A pump has to be filled with water before its first start, through a port on top of its iron casing. This plug closes that port.

The port is vertical, with a G3/8 female thread 24 mm deep and a flat seat 27 mm across. A flat copper sealing ring, 17 × 21 × 1.5 mm, lies on the seat. On one side the casing's wall rises at about 45°, starting some 13 mm from the port's axis at seat level. Above the seat the other sides are free.

The plug holds 10 bar of clean water at up to 70 °C. The pump stands in an open shed and is splashed. A fitter must be able to undo the plug with an ordinary spanner after years in place. We need 5,000 a year.

Brass doesn't rust into an iron thread, so the plug still comes out after years, and free-cutting hexagon bar makes it a plain turning job.

The hexagon is 22 mm across flats. That covers the 21 mm sealing ring, and its corners, 25.4 mm across, stay within the 27 mm seat.

The head is 21 mm tall because of the sloping wall. Low down, a ring spanner would touch the casing; near the top of the head the wall has drawn back to more than 30 mm from the axis.

Pressure asks little: 1 N/mm² on a 21 mm circle is about 350 N. The shank is 13 mm long, with 10 mm of thread. Under the head a relief 3 mm wide and 14.6 mm across lets the thread run out, so that the head pulls down flat on the ring. A chamfer at the tip starts the thread.

CAD program (FreeCAD, mm):

```python
"""Fill plug."""

import math

import FreeCAD as App
import Part
from FreeCAD import Vector

G38_D = 16.66
PLUG_AF = 22
PLUG_L = 13
FILL_HEAD = 21
PLUG_RELIEF = (7.3, 3)  # radius and width


def hexagon(across_flats, height):
    corner = across_flats / 2 / math.cos(math.radians(30))
    points = [
        Vector(corner * math.cos(math.radians(a)), corner * math.sin(math.radians(a)), 0)
        for a in range(0, 360, 60)
    ]
    prism = Part.Face(Part.makePolygon(points + points[:1])).extrude(Vector(0, 0, height))
    r = across_flats / 2 - 0.5
    envelope = Part.makeCylinder(r + 4, height - 2).fuse(
        Part.makeCone(r + 4, r, 2, Vector(0, 0, height - 2))
    )
    return prism.common(envelope)


head = hexagon(PLUG_AF, FILL_HEAD)

lead_in = Part.makeCone(7.2, G38_D / 2, 1.1, Vector(0, 0, -PLUG_L))
shank = Part.makeCylinder(G38_D / 2, PLUG_L - 1.1 - PLUG_RELIEF[1], Vector(0, 0, 1.1 - PLUG_L))
relief = Part.makeCylinder(PLUG_RELIEF[0], PLUG_RELIEF[1], Vector(0, 0, -PLUG_RELIEF[1]))

result = head.multiFuse([relief, shank, lead_in]).removeSplitter()
Part.show(result)
```
